Between a servo motor's stator housing and its sensor housing sits a shield that holds bearing, brake and resolver. Stations run from its front joint, rearward negative. Both housings are 115 mm square with 102 mm bores; they meet the shield at 0 and -26, and four M6 screws on a 90 mm square pass through. At each joint a 4 mm dowel, pressed into the shield, sets the housing's angle: 52.5 mm below the axis and, seen from the front, 21 mm to the right at the front joint and 21 mm to the left at the rear one. The brake's 82 mm body ends at -29 and has four M4 threads on a 73 mm circle; its 82 mm armature turns in front, and it holds 15 N m. A 40 x 12 bearing lies from -29 to -41, fixed, with a shim behind, drawn 0.3 mm thick and chosen at assembly to take up end play; it takes 174 N across and, along the shaft, 150 N either way plus a spring's 150 N rearward. A 52 mm resolver starts at -47 with a 16 mm long seat, and must be turned for zeroing, then locked. Three 2.4 mm phase leads and two 1 mm thermistor wires must pass the armature and, with the brake's own two 1.6 mm leads, leave at the top, into a box with two M4 screws at -12.5, 32 mm either side. 3,000 a year.

One casting holds bearing, brake and resolver, so few fits lie between them. It is gravity die-cast in A356, as the solid hub is bored for close seats.

The brake body fits a shallow 82.06 mm pilot and is screwed through a 6.5 mm wall. It clamps the bearing's outer ring and shim against a shoulder with a 34 mm hole, so thrust is taken both ways without a retaining plate.

Behind the wall a 60 mm boss carries the resolver's seat. Three lugs with M3 threads on a 63 mm circle take clamps, so the resolver can be turned before it is locked.

At the top a guard is left standing in the cored room. Its 83.6 mm bore clears the armature by 0.8 mm, and a 5 mm wide curved tunnel behind it leads the wires to a 48 x 12 mm slot. Only 1.2 mm of metal separates tunnel and armature. Spigots with O-ring grooves seal both joints.

The part in build123d (millimetres):

```python
"""Rear shield.

The part's z runs forward from its front joint, and y is up.
Stations among the constants run from the motor's flange face, 200 ahead of that joint: -229 there is z = -29.
"""

import math
from build123d import *

FRAME = 115
CORNER_R = 12
HOUSING_FRONT, HOUSING_L = -56, 144
HOUSING_REAR = HOUSING_FRONT - HOUSING_L
REAR_SHIELD_L = 26
LEAD_IN = 0.5
DRAFT_OUT, DRAFT_IN, CAST_R = 1, 2, 1.5
REGISTER = 102
SPIGOT_L, SPIGOT_PLAY = 6, 0.06
CORD_GROOVE_W = 2.7
CORD_GROOVE_DEPTH = 1.6
CORD_AT = 2.8
TIE_PITCH = 90
TIE_LEAD_IN_D = 8
DOWEL_AT = (21, -52.5)
REAR_DOWEL_AT = (-DOWEL_AT[0], DOWEL_AT[1])
DOWEL_PRESS = 3.98
DOWEL_PRESS_DEPTH = 8
PITCH = {3: 0.5, 4: 0.7, 6: 1}
CLEAR = {3: 3.4, 4: 4.5, 6: 6.6}
REAR_BEARING = (17, 40, 12)
SHIM_T = 0.3
BRAKE_D = 82
BRAKE_CIRCLE = 73
BRAKE_SEAT = -229
RESOLVER_D = 52
RESOLVER_AT, RESOLVER_SEAT_L, RESOLVER_PROUD, RESOLVER_NECK_D = -247, 16, 0.3, 47
CLAMP_CIRCLE = 63
CLAMP_TURN = 30
CLAMP_TAP = 8
CLAMPS = 3
CLAMP_LUG_W = 9
CLAMP_HEEL_D = 68
CLAMP_FACE = RESOLVER_AT - RESOLVER_SEAT_L - RESOLVER_PROUD
REAR_ROOM_D, BRAKE_PILOT_L, REAR_BACK, REAR_BACK_D = 93, 2, -235.5, 96
BOSS_D, SHOULDER_D, SPOT_D, SPOT_DEPTH = 60, 34, 8, 0.5
GUARD_AT, GUARD_FLAT, GUARD_BORE = -198.5, 40.2, 83.6
TUNNEL_R, TUNNEL_W, TUNNEL_TURN, TUNNEL_ARC = 45.5, 5, 90, 30
BOX_AT = -241.5
BOX_SCREW_PITCH = (58, 64)
BOX_TAP = 11
LEAD_SLOT_AT, LEAD_SLOT = -213.5, (48, 12)


def tan(degrees):
    return math.tan(math.radians(degrees))


def polar(radius, degrees):
    return radius * math.cos(math.radians(degrees)), radius * math.sin(math.radians(degrees))


def grid(dx, dy):
    return [(sx * dx / 2, sy * dy / 2) for sx, sy in ((1, 1), (-1, 1), (-1, -1), (1, -1))]


def circle_of(diameter, count, start):
    return [polar(diameter / 2, start + k * 360 / count) for k in range(count)]


def half_section(points):
    """Half section of a round piece, from (diameter, z)."""
    with BuildSketch(Plane.XZ) as sketch:
        with BuildLine():
            Polyline([(d / 2, z) for d, z in points], close=True)
        make_face()
    return sketch.sketch


def drill_depth(size, thread_l):
    return thread_l + 3 * PITCH[size]


def blind_hole(d, depth, size=None, thread_l=0):
    """A drilled hole down from z = 0, with its point; tapped to a size over thread_l."""
    mouth = [(size, 0), (size, -thread_l), (d, -thread_l)] if size else [(d, 0)]
    with BuildPart(mode=Mode.PRIVATE) as hole:
        revolve(half_section([(0, 0), *mouth, (d, -depth), (0, -depth - d / 2 / tan(70))]), Axis.Z)
    return hole.part


def tapped_hole(size, thread_l):
    return blind_hole(size - PITCH[size], drill_depth(size, thread_l), size, thread_l)


def spigot_outline(register, face, way):
    """(diameter, z) from the joint face along a spigot with its O-ring groove to its end."""
    d, root = register - SPIGOT_PLAY, register - 2 * CORD_GROOVE_DEPTH
    near, far = CORD_AT - CORD_GROOVE_W / 2, CORD_AT + CORD_GROOVE_W / 2
    steps = [(d, 0), (d, near), (root, near), (root, far), (d, far), (d, SPIGOT_L - LEAD_IN), (d - 2 * LEAD_IN, SPIGOT_L)]
    return [(dia, face + way * z) for dia, z in steps]


def spigot_section(register, face, way):
    return half_section([(0, face), *spigot_outline(register, face, way), (0, face + way * SPIGOT_L)])


def rear_shield_boss(stock=0):
    """The back wall, and the resolver's boss with its three lugs."""
    back, end = REAR_BACK - HOUSING_REAR, CLAMP_FACE - HOUSING_REAR
    with BuildPart() as boss:
        with BuildSketch(Plane.XY.offset(back)):
            Circle(REAR_BACK_D / 2)
        extrude(amount=-REAR_SHIELD_L - back)
        grow = (end - back) * tan(DRAFT_OUT)
        with BuildSketch(Plane.XY.offset(back)) as plan:
            Circle(BOSS_D / 2 - grow)
            with PolarLocations(CLAMP_CIRCLE / 2 - 2, CLAMPS, CLAMP_TURN):
                SlotCenterToCenter(4, CLAMP_LUG_W - 2 * grow)
            fillet([v for v in plan.vertices() if abs(math.hypot(v.X, v.Y) - BOSS_D / 2 + grow) < 0.01 and abs(v.Y) > 0.01], CAST_R + 0.1)
        extrude(amount=end - back - stock, taper=DRAFT_OUT)
        fillet(boss.faces().filter_by(Plane.XY).sort_by(Axis.Z)[1].inner_wires()[0].edges(), CAST_R)
    return boss.part


def rear_shield_room(stock=0):
    """The cored room round the brake, less the guard for the leads."""
    floor, guard = BRAKE_SEAT + BRAKE_PILOT_L - HOUSING_REAR, GUARD_AT - HOUSING_REAR
    foot = GUARD_FLAT + (floor - guard) * tan(DRAFT_IN)
    section = rounded_polygon([(GUARD_FLAT, guard, 1), (foot, floor + 1, 0), (foot - 2, floor - 1, 0), (FRAME / 2, floor - 1, 0), (FRAME / 2, guard, 0)])
    with BuildPart() as room:
        with BuildSketch(Plane.XY.offset(SPIGOT_L + stock)):
            Circle(REAR_ROOM_D / 2 + stock * tan(DRAFT_IN))
        extrude(amount=floor - SPIGOT_L - stock, taper=DRAFT_IN)
        fillet(room.edges().group_by(Axis.Z)[0], 2)
        with BuildSketch(Plane.XZ.rotated((0, 0, TUNNEL_TURN))):
            add(section)
        extrude(amount=FRAME / 2, both=True, mode=Mode.SUBTRACT)
    return room.part


def bearing_bore():
    """(diameter, z) in the rear shield: the guard, the brake's pilot, the fixed bearing's seat and its shoulder."""
    seat, bore, pilot = BRAKE_SEAT - HOUSING_REAR, REAR_BEARING[1], BRAKE_D + SPIGOT_PLAY
    edge, shoulder = seat + BRAKE_PILOT_L - LEAD_IN, seat - REAR_BEARING[2] - SHIM_T
    return [(GUARD_BORE, SPIGOT_L), (GUARD_BORE, edge + (GUARD_BORE - pilot) / 2), (pilot, edge), (pilot, seat), (bore + 2 * LEAD_IN, seat),
            (bore, seat - LEAD_IN), (bore, shoulder), (SHOULDER_D, shoulder), (SHOULDER_D, RESOLVER_AT - HOUSING_REAR)]


def resolver_bore():
    """(diameter, z) in the rear shield, from the rear: a relief that leaves each clamp a heel, and the resolver's seat."""
    floor, bore = RESOLVER_AT - HOUSING_REAR, RESOLVER_D + SPIGOT_PLAY
    return [(CLAMP_HEEL_D, CLAMP_FACE - HOUSING_REAR), (CLAMP_HEEL_D, floor - RESOLVER_SEAT_L), (bore + 2 * LEAD_IN, floor - RESOLVER_SEAT_L),
            (bore, floor - RESOLVER_SEAT_L + LEAD_IN), (bore, floor), (RESOLVER_NECK_D, floor), (RESOLVER_NECK_D, floor + 2), (SHOULDER_D, floor + 2)]


def box_screws(row):
    """(station from the flange face, distance to the side) of the box's front (1) or rear (-1) screws."""
    return [(BOX_AT + row * BOX_SCREW_PITCH[0] / 2, side * BOX_SCREW_PITCH[1] / 2) for side in (1, -1)]


def on_top(y, z):
    """On the frame's top face: y to the side, which is the part's x, and z from the front joint."""
    return Location((y, FRAME / 2, z), (-90, 0, 0))


def rounded_polygon(points):
    """A face through (x, y, corner radius)."""
    with BuildSketch() as sketch:
        with BuildLine():
            Polyline([p[:2] for p in points], close=True)
        make_face()
        for x, y, radius in points:
            if radius:
                fillet(sketch.vertices().sort_by_distance((x, y, 0))[0], radius)
    return sketch.sketch


back, end = REAR_BACK - HOUSING_REAR, RESOLVER_AT - RESOLVER_SEAT_L - HOUSING_REAR
with BuildPart() as shield:
    with BuildSketch():
        RectangleRounded(FRAME, FRAME, CORNER_R)
    extrude(amount=-REAR_SHIELD_L)
    # All that follows lies inside the motor
    revolve(spigot_section(REGISTER, 0, 1), Axis.Z)
    revolve(spigot_section(REGISTER, -REAR_SHIELD_L, -1), Axis.Z)
    add(rear_shield_boss())
    add(rear_shield_room(), mode=Mode.SUBTRACT)
    for bore in (bearing_bore(), resolver_bore()):
        revolve(half_section([(0, bore[0][1]), *bore, (0, bore[-1][1])]), Axis.Z, mode=Mode.SUBTRACT)
    with Locations(*[Location((x, y, -REAR_SHIELD_L), (180, 0, 0)) for x, y in grid(TIE_PITCH, TIE_PITCH)]):
        CounterSinkHole(CLEAR[6] / 2, TIE_LEAD_IN_D / 2, counter_sink_angle=90)
    with Locations(*[Location((x, y, back), (180, 0, 0)) for x, y in circle_of(BRAKE_CIRCLE, 4, 45)]):
        Cylinder(SPOT_D / 2, 2 * SPOT_DEPTH, mode=Mode.SUBTRACT)
        Hole(CLEAR[4] / 2, depth=BRAKE_SEAT - REAR_BACK + 1)
    with Locations(*[Location((x, y, end), (180, 0, 0)) for x, y in circle_of(CLAMP_CIRCLE, CLAMPS, CLAMP_TURN)]):
        add(tapped_hole(3, CLAMP_TAP), mode=Mode.SUBTRACT)
    with Locations(DOWEL_AT, Location((*REAR_DOWEL_AT, -REAR_SHIELD_L), (180, 0, 0))):
        add(blind_hole(DOWEL_PRESS, DOWEL_PRESS_DEPTH), mode=Mode.SUBTRACT)
    with Locations(*[on_top(y, at - HOUSING_REAR) for at, y in box_screws(1)]):
        add(tapped_hole(4, BOX_TAP), mode=Mode.SUBTRACT)
    with BuildSketch(Plane(on_top(0, LEAD_SLOT_AT - HOUSING_REAR))):
        SlotOverall(*LEAD_SLOT)
    extrude(amount=-FRAME / 4, mode=Mode.SUBTRACT)
    with BuildSketch(Plane.XY.offset(LEAD_SLOT_AT - HOUSING_REAR)):
        with BuildLine(mode=Mode.PRIVATE):
            middle = CenterArc((0, 0), TUNNEL_R, TUNNEL_TURN - TUNNEL_ARC / 2, TUNNEL_ARC)
        SlotArc(middle, TUNNEL_W)
    extrude(amount=REAR_SHIELD_L, mode=Mode.SUBTRACT)

result = shield.part
```
